- This stiffener keeps the two side plates of a pipe clamp's lower jaw square to each other, outside the web that joins them.
- The side plates are 6 mm S355, laser cut, with a 500 mm pipe seat and an outer radius of 335 mm. Their inner faces are 36 mm apart.
- The web's outer face is flat at each rib and lies 292 mm from the pipe axis.
- Three ribs share a jaw, at 45, 90 and 135 degrees round its lower half.
- Load: up to 39.6 kN along the pipe, over two clamps of two jaws, is 9.9 kN a jaw. If only one plate bites the pipe, each rib passes up to 3.3 kN to the other plate.
- Hands reach the jaw's underside when the clamp is carried or cleaned.
- Needed: 1,800 a year.

Without something between their outer edges, the side plates could lean over together when one of them takes the pipe's thrust. A plain rectangle is enough to stop that: 36 mm long to fill the gap, 31 mm high and 6 mm thick.

Its section of 31 × 6 = 186 mm² sees 3,300 / 186 = 18 MPa of straight load. The thrust also bends it, for the plate bites at 250 mm from the pipe axis and the rib's middle lies at 307.5 mm: 3,300 × 57.5 / (6 × 31² / 6) = 197 MPa, if the web takes no share. Together that is 215 MPa at most, against a yield of 355 MPa, so strength doesn't set the thickness. I take 6 mm S355 because the side plates are cut from it, and the ribs fit into the scrap of their pipe seats.

From the web at 292 mm the rib reaches out to 323 mm. That leaves 12 mm to the plates' edge, so the weld at its outer end lies inside the jaw.

The blanks are laser cut and then tumbled, which takes the sharp edges off where hands touch them.

The model, in FreeCAD:

```python
"""Jaw rib. x = 0 is the web's outer face, 292 mm from the pipe axis; x points outward, y along the pipe."""

import FreeCAD as App
import Part
from FreeCAD import Vector

JAW_W = 48
JAW_T = 6
JAW_GAP = JAW_W - 2 * JAW_T
RIB_H = 31

result = Part.makeBox(RIB_H, JAW_GAP, JAW_T, Vector(0, -JAW_GAP / 2, -JAW_T / 2))
Part.show(result)
```
